- Closes the left side of a model rover's nose, between floor, sloping bonnet and bumper.
- It stands upright and runs forwards from the side wall, turned in by 15°. Datum: the wall's lower front corner, at floor level. Lengths run along the cheek.
- Floor, 3 mm thick, below height 0: edge notches 3.0 mm wide at 8.1 and 20.3.
- Bonnet, 3 mm thick: its underside falls forwards at 34.1° in the cheek's plane, from 27.2 high at 1.0 along. Notches 3.0 mm wide lie 11.2 and 25.4 down that slope.
- Bumper: its inner face starts at 27.6 along on the floor and leans forwards by 18.1° in the cheek's plane.
- Load: a hand on the bonnet, up to 25 N on this side.
- The nose should look like a glazed cab with riveted frames.
- 20,000 a year, for dry rooms, put together without glue.

The cab look calls for large windows, while the bonnet needs a frame that carries 25 N. Three windows leave a band 5 mm deep under the bonnet, a sill band 5.2 mm high and a rear post 4.8 mm wide. If that post took the whole load, it would see 25 / (3.4 × 3) = 2.5 MPa where a rivet hole narrows it. The band sees more, because it bends: with 25 N square to it, midway along its 20.8 mm over the windows, and no help from the bars between them, (25 × 20.8 / 4) / (3 × 5² / 6) = 10.4 MPa. Birch plywood on edge takes about 20 MPa or more, whichever way its face grain runs, so the frame holds.

The piece is 3 mm birch plywood, cut by laser. Its rear edge starts 1.0 mm ahead of the wall's corner, and its front edge follows the bumper's lean.

Two tabs go down into the floor and two up into the bonnet. They are 3.1 mm wide for 3.0 mm notches, slit so that they give, and rounded at the tips. The rivets are drilled holes of 0.8 and 1.5 mm. One seam on the post is scored 0.3 mm deep on the outer face.

The part in CadQuery (millimetres):

```python
"""Left cheek, outer face up.

The finished part runs forwards along -x from the wall's corner. y is the height above the ground, so the brief's height 0 lies at y = 22.
"""

from math import atan, cos, degrees, radians, tan
import cadquery as cq

T = 3.0  # sanded three-ply, gauged for each batch
KERF = 0.15  # a slit is one pass of the beam; measured for each batch, because it sets every press fit
GRIP = 0.1  # a tab is this much wider than its notch or hole
PLAY = 0.2
TAB = 3.0
TIP_R = 0.7
RIVET, BOLT = 0.8, 1.5  # dummy fastener holes are drilled in the board, in two sizes
SCORE = 0.3  # the closed slits that mark panel seams are scored this deep on the outer face
WHEEL_R = 11.4
AXLE_Z = WHEEL_R
BEAM_Z = AXLE_Z - T / 2
SPACER_Z = BEAM_Z + T + PLAY / 2
CHASSIS_Z = SPACER_Z + T
FLOOR_Z = CHASSIS_Z + T
SILL_Z = FLOOR_Z + T
TAPER, SLOPE, LEAN = 15, 35, 17.5
CHEEK_BACK, CHEEK_FOOT, CHEEK_TOP_Z = 1.0, 27.6, 49.2
CHEEK_SLOPE = degrees(atan(tan(radians(SLOPE)) * cos(radians(TAPER))))
CHEEK_LEAN = degrees(atan(tan(radians(LEAN)) / cos(radians(TAPER))))
CHEEK_SILL_TABS, CHEEK_TOP_TABS = (8.1, 20.3), (11.2, 25.4)


def tab(width=TAB, length=T, split=T - KERF):
    """A tab that rises along +y from the origin: rounded tips lead it in, and a slit lets it give."""
    shape = (
        cq.Workplane("XY")
        .box(width + GRIP, length, T, centered=(True, False, False))
        .edges("|Z and >Y")
        .fillet(TIP_R)
    )
    return shape.cut(slit((0, length - split), (0, length + 1)).extrude(T))


def slit(start, end, z=0):
    """The track of the beam up the board, one kerf wide."""
    return (
        cq.Workplane("XY", origin=(start[0], (start[1] + end[1]) / 2, z))
        .slot2D(end[1] - start[1] + KERF, KERF, 90)
    )


def make_right_cheek():
    top = cq.Location((CHEEK_BACK, CHEEK_TOP_Z, 0), (0, 0, 1), -CHEEK_SLOPE)
    fall, lean = tan(radians(CHEEK_SLOPE)), tan(radians(CHEEK_LEAN))
    rise = (CHEEK_TOP_Z - SILL_Z - (CHEEK_FOOT - CHEEK_BACK) * fall) / (1 + fall * lean)
    post, sill, rivet_pitch = 5.8, 27.2, 4.95

    part = (
        cq.Workplane("XY")
        .polyline([(CHEEK_BACK, SILL_Z), (CHEEK_FOOT, SILL_Z), (CHEEK_FOOT + rise * lean, SILL_Z + rise), (CHEEK_BACK, CHEEK_TOP_Z)])
        .close()
        .extrude(T)
    )

    places = [cq.Location((u, SILL_Z, 0), (0, 0, 1), 180) for u in CHEEK_SILL_TABS]
    places += [top * cq.Location((u, 0, 0)) for u in CHEEK_TOP_TABS]
    for place in places:
        part = part.union(cq.Workplane(obj=tab().val().moved(place)))

    windows = (
        cq.Workplane("XY")
        .polyline([(post, 31.5), (14.9, 31.5), (15.9, 33.1), (post, 39.9)]).close()
        .polyline([(post, sill), (12.6, sill), (14.2, 30.1), (post, 30.1)]).close()
        .polyline([(14.7, sill), (22.7, sill), (23.0, 28.3), (17.3, 32.1)]).close()
        .extrude(T)
    )

    rivets = [(7.0 + k * rivet_pitch, 24.8) for k in range(4)]
    rivets += [(top * cq.Location((9.3 + k * rivet_pitch, -2.7, 0))).toTuple()[0][:2] for k in range(5)]
    holes = (
        cq.Workplane("XY")
        .pushPoints([(4.0, 41.5), (4.0, 26.9), (25.2, 26.9)]).circle(BOLT / 2)
        .pushPoints(rivets).circle(RIVET / 2)
        .extrude(T)
    )

    seam = slit((3.0, 29.0), (3.0, 39.4), T).extrude(-SCORE)
    return part.cut(windows).cut(holes).cut(seam)


result = make_right_cheek().mirror("YZ")
```
